- Closes the cable groove in the inner flank of a truck's left fork. Pallets scrape along it, so nothing may stand proud.
- Datum: where the middle lines of blade and shank cross.
- Rebate: L-shaped, 30 mm wide, 3 mm deep, centred on those lines, its bend 30 mm in radius. It ends 1,133 mm along the blade and 285 mm up the shank.
- Groove: 12 mm wide, its centre 5 mm toward the outside of the L.
- M4 threads, 8 mm toward the inside of the L: at 85, 285, 485, 685, 885 and 1,085 mm along the blade; at 89 and 269 mm up the shank.
- The fork is a forging: over its length the threads may lie 1.2 mm off.
- Our mill takes 850 mm. 200 a year.

The long pattern on a forging is the difficulty. Countersunk heads centre themselves, so eight round seats could not follow threads that are 1.2 mm out.

Only the two holes nearest the heel are round, 4.8 mm, and they locate the cover. They are 112 mm apart, so little error builds up between them. The other six are slots with 2 mm of travel each way. The farthest is 1,000 mm from a seat, where 1.2 mm from the fork and about 0.44 mm from cutting make 1.64 mm at worst.

The cover is 3 mm S235, laser-cut to 29.4 mm wide and 2 mm short at each end of the rebate. It is too long for the mill, so the countersinks are cut on the router. They are 2.08 mm deep, which sinks the M4 heads flush and leaves 0.92 mm of land.

The model, in CadQuery:

```python
"""Near fork cover, for the truck's left fork.

The middle lines of blade and shank cross at X -113, Y 21; the blade runs toward -X, the shank toward +Y.
The countersunk outer face lies at Z 0, and the metal runs from there to Z 3.
"""

import cadquery as cq

SUNK_HEAD = 2.24  # ISO 10642 head, in thread diameters
BAR_FRONT = -93
FORK_T = 40
FORK_LOW = 1
FORK_LENGTH = 1200
FORK_FACE = BAR_FRONT - FORK_T
TIP_LENGTH = 183
TIP_POCKET_END = -60
TIP_X = FORK_FACE - FORK_LENGTH + TIP_LENGTH
GROOVE = (12, 8)
GROOVE_R = 30
GROOVE_START = -80
GROOVE_TOP = 290
FORK_COVER, FORK_COVER_PLAY, FORK_COVER_RUN, FORK_SCREW_OFFSET = (30, 3), 0.3, 16, 8  # lies flush in a rebate over the groove
BLADE_SCREWS, BLADE_SCREW_PITCH, SHANK_SCREWS = 6, 200, (110, 290)  # none in the heel
FORK_COVER_HOLE, FORK_COVER_FLOAT = 4.8, 2  # ISO 273 coarse; play each way in the cover's slots, and at its ends
FORK_COVER_SINK = (SUNK_HEAD * 4 - FORK_COVER_HOLE) / 2

FORK_HEEL = (FORK_FACE + FORK_T / 2, FORK_LOW + FORK_T / 2)
BLADE_SCREW_POINTS = [(TIP_X + TIP_POCKET_END + 12 + k * BLADE_SCREW_PITCH, FORK_HEEL[1] + FORK_SCREW_OFFSET) for k in range(BLADE_SCREWS)]
SHANK_SCREW_POINTS = [(FORK_HEEL[0] - FORK_SCREW_OFFSET, y) for y in SHANK_SCREWS]
FORK_SEATS = [BLADE_SCREW_POINTS[-1], SHANK_SCREW_POINTS[0]]  # on either side of the heel

x, y = FORK_HEEL
half = FORK_COVER[0] / 2 - FORK_COVER_PLAY
run = FORK_COVER_RUN - FORK_COVER_FLOAT
blade_end = TIP_X + GROOVE_START - run
shank_end = GROOVE_TOP + run

# A band around the heel; its ends have rounded corners.
cover = (
    cq.Workplane("XY")
    .moveTo(blade_end, y - half)
    .lineTo(x - GROOVE_R, y - half)
    .tangentArcPoint((x + half, y + GROOVE_R), relative=False)
    .lineTo(x + half, shank_end)
    .lineTo(x - half, shank_end)
    .lineTo(x - half, y + GROOVE_R)
    .tangentArcPoint((x - GROOVE_R, y + half), relative=False)
    .lineTo(blade_end, y + half)
    .close()
    .extrude(FORK_COVER[1])
    .edges("|Z and (<X or >Y)")
    .fillet(GROOVE[0] / 2)
)

# Two round holes at the heel locate it; the other screws lie in slots along blade and shank.
slot_length = 2 * FORK_COVER_FLOAT + FORK_COVER_HOLE
cover = (
    cover.pushPoints(FORK_SEATS)
    .circle(FORK_COVER_HOLE / 2)
    .cutBlind(FORK_COVER[1])
    .pushPoints(BLADE_SCREW_POINTS[:-1])
    .slot2D(slot_length, FORK_COVER_HOLE)
    .cutBlind(FORK_COVER[1])
    .pushPoints(SHANK_SCREW_POINTS[1:])
    .slot2D(slot_length, FORK_COVER_HOLE, 90)
    .cutBlind(FORK_COVER[1])
)

face = cover.faces("<Z").val()
sink_edges = [edge for wire in face.innerWires() for edge in wire.Edges()]
result = cover.newObject(sink_edges).chamfer(FORK_COVER_SINK)
```
